This jar holds 100 ml of dry seasoning in a dosing cabinet. 1,200 a year. Sizes in mm, back from the canister's front face.

- It lies in a rack. The front wall (12 to 13.5) has a 46 hole, a 49.6 hole 2 higher to lift it through, and a slot below, 21 wide and 26.5 deep from the axis. The rear wall (160 to 161.5) has a 40.9 hole, and a 41.9 hole 2 higher.
- Inside turn a dosing wheel, 40.2 across, from 26.4 to 46.4, and a rotor whose 10 mm journal leaves at the rear. Its clip bears on the jar at 183. Between them, at 47, sits a fixed disc 40.1 across and 1 thick.
- Seasoning drops out under the wheel.
- A cap plugs the front, 26 deep, and clicks in 8 behind the face. A loose grip ring, bore 47.4, fills the first 12 and must stay on.
- Dosing twists the jar with up to 1.5 N m.
- The level must be visible, and refilling must not mean taking out the dosing parts.

At 1,200 a year a mould pays, and clear copolyester shows the level. Inside and outside have 1° of draft.

The bore narrows in a step at 48 mm, which seats the fixed disc. The room behind it, about 18.5 mm in mean radius and 130 mm long, holds 139 ml, or about 127 ml with the rotor in it.

A slit, 15 mm wide at the mouth and 14 mm at that step, runs along the bottom between them. It is the outlet, and it also lets the mouth spring as the cap clicks into two 5 mm side holes.

A 49 mm bead sits just behind the rack's front wall: lift the jar 2 mm and it passes. Two lugs beside the slit enter the rack's slot. They take the twist, 1.5 / 0.023 = 65 N, and stop the grip ring from sliding back.

A 20 × 50 mm port in the top is for refilling; a silicone plug, 0.6 mm larger each way, is pressed in to close it. The walls are about 2 mm thick in front and 2.8 mm behind, and a short boss at the rear carries the journal.

The model, in build123d:

```python
"""Canister jar. Its bead hooks behind the rack's wall; two lugs beside the outlet take the torque. It is filled through the port in its top.

z runs back from the canister's front face and y points down; UP and BACK below only name the +z and +y axes."""

from math import radians, tan
from build123d import *

RIM_LONG = 12
DRAFT, DEEP_DRAFT = 0.6, 1  # degrees, on short and on deep moulded walls
JAR_R, JAR_BORE, JAR_MOUTH, JAR_BEAD, JAR_LONG, OUTLET_HALF = 23, 21, 2.5, 13.9, 180, 7
BEAD_R = 24.5
LUG_X = (7.8, 10.2)
LUG_R = 26
PIP_Z = 8
PIP_D = 5
BAFFLE_AT = 47
FILL_Z = 125
FILL_PORT = (20, 50)
RIGHT = (1, 0, 0)
BACK = (0, 1, 0)
UP = (0, 0, 1)
CUT = Mode.SUBTRACT
ON = (Align.CENTER, Align.CENTER, Align.MIN)
TAPER, DEEP_TAPER = tan(radians(DRAFT)), tan(radians(DEEP_DRAFT))


def spot(at, z=UP, x=None):
    """The place whose z axis (and x axis) point as given."""
    return Plane(at, x_dir=x or (RIGHT if z[0] == 0 else BACK), z_dir=z).location


def front(y):
    return Plane.XZ.offset(-y)  # drawn in x and z, built toward -y, which is up on the jar


def mirrored(half):
    """A closed outline from its right half."""
    return half + [(-u, *rest) for u, *rest in half[::-1] if u]


def outline(points, plane=Plane.XY):
    """A face through the points; a third number rounds that corner."""
    with BuildSketch(plane) as sketch:
        Polygon(*[p[:2] for p in points], align=None)
        for u, v, radius in (p for p in points if len(p) == 3):
            fillet(sketch.vertices().sort_by_distance((u, v, 0))[0], radius)
    return sketch.sketch


def slab(plane, points, thick, mode=Mode.ADD, taper=0):
    face = outline(points, plane).face()
    extrude(face if face.normal_at().dot(plane.z_dir) * thick > 0 else -face, abs(thick), taper=taper, mode=mode)


def block(x, y, z, mode=Mode.ADD):
    with Locations((sum(x) / 2, sum(y) / 2, sum(z) / 2)):
        Box(*[abs(b - a) for a, b in (x, y, z)], mode=mode)


def rods(points, way, d, length, mode=Mode.ADD):
    with Locations(*[spot(p, way) for p in points]):
        Cylinder(d / 2, length, align=ON, mode=mode)


def holes(points, way, d, depth):
    rods(points, way, d, depth, CUT)


def turned(points, mode=Mode.ADD):
    """A profile of (radius, z) turned about z."""
    revolve(outline(points, Plane.XZ), Axis.Z, mode=mode)


def jar_outside(z):
    return JAR_R - abs(z - JAR_BEAD) * DEEP_TAPER


def jar_bore(z):
    return JAR_BORE - (z - JAR_MOUTH) * DEEP_TAPER


JAR_STEP, JAR_END = BAFFLE_AT + 1, JAR_LONG - 2.5
JAR_SKIN = [(jar_outside(JAR_MOUTH), JAR_MOUTH), (JAR_R, JAR_BEAD), (BEAD_R, JAR_BEAD), (BEAD_R - 0.05, JAR_BEAD + 1), (jar_outside(JAR_BEAD + 6), JAR_BEAD + 6),
            (jar_outside(JAR_LONG), JAR_LONG, 3), (7.6, JAR_LONG), (7.5, JAR_LONG + 3)]
JAR_HOLLOW = [(5.15, JAR_LONG + 3), (5.21, JAR_END), (jar_bore(JAR_END) - 0.6, JAR_END, 0.8), (jar_bore(JAR_STEP) - 0.6, JAR_STEP),
              (jar_bore(JAR_STEP), JAR_STEP), (JAR_BORE, JAR_MOUTH)]


def fill_port(more, above):
    with BuildSketch(front(-above)) as port:
        with Locations((0, FILL_Z)):
            SlotOverall(FILL_PORT[1] + more, FILL_PORT[0] + more, rotation=90)
    return port.sketch


with BuildPart() as jar:
    turned(JAR_SKIN + JAR_HOLLOW)
    for s in (-1, 1):
        block([s * x for x in LUG_X], (JAR_R - 3, LUG_R), (RIM_LONG + 0.2, JAR_BEAD + 2.8))
    slab(front(LUG_R), mirrored([(OUTLET_HALF + JAR_STEP * TAPER, 0), (OUTLET_HALF, JAR_STEP)]), 10, CUT)
    holes([(-LUG_R, 0, PIP_Z)], RIGHT, PIP_D, 2 * LUG_R)
    extrude(fill_port(0, 10), LUG_R, mode=CUT)

result = jar.part
```
